- Job: one of two ears that carry the tilt pin of a crane-hung felling head, behind its column.
- Datum: the axis of the 40 mm pin, which lies crosswise.
- The column's side wall is 6 mm steel; its back edge is 125 mm in front of the axis. The ear joins the wall's inner face.
- The two walls' inner faces are 248 mm apart. The hanger that turns on the pin takes 217 mm between the ears, washers included.
- The pin is kept by a flag with one M12 screw, 54 mm from the axis toward the column.
- Load: 48 kN on each ear, up or down, at relief pressure.
- Outdoors, with knocks.
- 120 a year.

The pin stands 125 mm behind the wall, so the ear is a short cantilever: 48 kN × 125 mm = 6.0 kNm. The space beside the hanger allows 15.5 mm, and I take 15 mm S355 plate. With a strap 100 mm deep the bending stress at the wall's edge is 6.0 × 10⁶ / (15 × 100² / 6) = 240 MPa, below yield at the relief pressure.

The strap keeps its full depth from the R50 eye to its front end, and laps the wall by 115 mm for the weld. Beside the bore, 60 × 15 mm of plate carries the pull at 53 MPa.

It is laser cut and welded on. The 40 mm bore is finished afterwards, in line with the other ear, with 1 mm lead-ins for the pin. The M12 hole is tapped through, so the same piece serves both sides.

The model, in OpenSCAD:

```openscad
// Tilt ear, lying flat: x points away from the column, y up, and z through the plate. The pin's axis is at x = 570, y = 880.

$fn = 96;

LEAD = 1;  // lead-in chamfer of bores, pins and tubes
STOUT = 15;
TILT_Y = 570;
TILT_Z = 880;
TILT_PIN_D = 40;
TILT_EYE_R = 50;
EAR_FRONT = 330;
EAR_Z = 830;

// The keeper that is welded on a pin's spigot and screwed to the lug.
LARGE_FLAG_REACH = 54;
LARGE_FLAG_M = 12;

eps = 0.01;

// The face inside a belt round these circles.
module outline(circles) {
    hull()
        for (c = circles)
            translate([c[0], c[1]]) circle(c[2]);
}

module hole(d, thick) {
    translate([0, 0, -eps]) cylinder(h = thick + 2 * eps, d = d);
}

// Through bore with a lead-in at both ends.
module pin_bore(d, thick) {
    hole(d, thick);
    translate([0, 0, -eps])
        cylinder(h = LEAD + eps, r1 = d / 2 + LEAD + eps, r2 = d / 2);
    translate([0, 0, thick - LEAD])
        cylinder(h = LEAD + eps, r1 = d / 2, r2 = d / 2 + LEAD + eps);
}

module ear() {
    difference() {
        linear_extrude(STOUT)
            outline([
                [EAR_FRONT + 20, EAR_Z + 20, 20],
                [TILT_Y, TILT_Z, TILT_EYE_R],
                [EAR_FRONT + 20, TILT_Z + TILT_EYE_R - 20, 20]
            ]);
        translate([TILT_Y, TILT_Z]) pin_bore(TILT_PIN_D, STOUT);
        translate([TILT_Y - LARGE_FLAG_REACH, TILT_Z]) hole(LARGE_FLAG_M, STOUT);
    }
}

ear();
```
